Five link pivots on a palletizing robot each run on two taper roller bearings in a cast eye. A cap closes the eye, holds the outer bearing cup in place and lets in grease.

Taking the eye's end face as z = 0, with the bearings below it:
- the bore is 68.02 mm, and the sliding cup's back lies at z = -8;
- a shim, 61 x 68 mm and picked between 0.1 and 1.0 mm (0.5 as a rule), goes on the cup to set the preload;
- a 46 mm end washer turns with the pin, its top at z = -1;
- the bearing's cage needs a free diameter of 60 mm;
- four M6 threads lie on an 82 mm circle, and the eye is at least 104 mm across;
- the bearings push outward with up to 6 kN.

The pivots are greased through an M6 nipple, in dust. 1,000 caps a year.

The cap's spigot sets the preload through the shim, so its length and squareness matter most. Spigot and recess are turned from C45 in one holding.

The spigot is 7.5 mm long; with the usual 0.5 mm shim it reaches the cup at 8 mm. It is 67.92 mm outside, an easy fit in the bore, and 61 mm inside, so it presses on the cup's rim and clears the cage. The recess goes right up to the cap's underside, which leaves 1 mm above the turning washer.

A plate of 94 mm, 6 thick, stays inside the eye's edge. Four M6 take 6 / 4 = 1.5 kN each. The nipple's thread goes through the centre, so grease enters over the pin's end and passes both bearings on its way out. Screw holes and thread are cut on the mill.

The part in CadQuery (millimetres):

```python
"""Pivot cap."""

import cadquery as cq

LEAD_IN = 0.5
FIT = 0.04
OUTER, ABUTMENT, CAP = 68, 60, 94  # 32008
CAP_T = 6
CAP_SPIGOT = 8
CAP_RIM = 6
SHIM_T = 0.5  # picked from 0.1 to 1.0 to set the bearings' preload
NIPPLE = 6
CLEARANCE = {6: 6.6}

# Its spigot bears on the shim, outside the cage.
inside, outside, foot = ABUTMENT / 2 + 0.5, OUTER / 2 - FIT, SHIM_T - CAP_SPIGOT
spigot = (
    cq.Workplane("XY")
    .circle(outside)
    .circle(inside)
    .extrude(foot)
    .faces("<Z")
    .edges()
    .chamfer(LEAD_IN)
)

piece = (
    cq.Workplane("XY")
    .circle(CAP / 2)
    .extrude(CAP_T)
    .faces("<Z or >Z")
    .edges()
    .chamfer(LEAD_IN)
    .union(spigot)
)

# cap screws
piece = (
    piece.faces(">Z")
    .workplane(origin=(0, 0, 0))
    .polarArray(CAP / 2 - CAP_RIM, 45, 360, 4)
    .hole(CLEARANCE[6])
)

# grease nipple
piece = piece.faces(">Z").workplane(origin=(0, 0, 0)).hole(NIPPLE)

result = piece
```
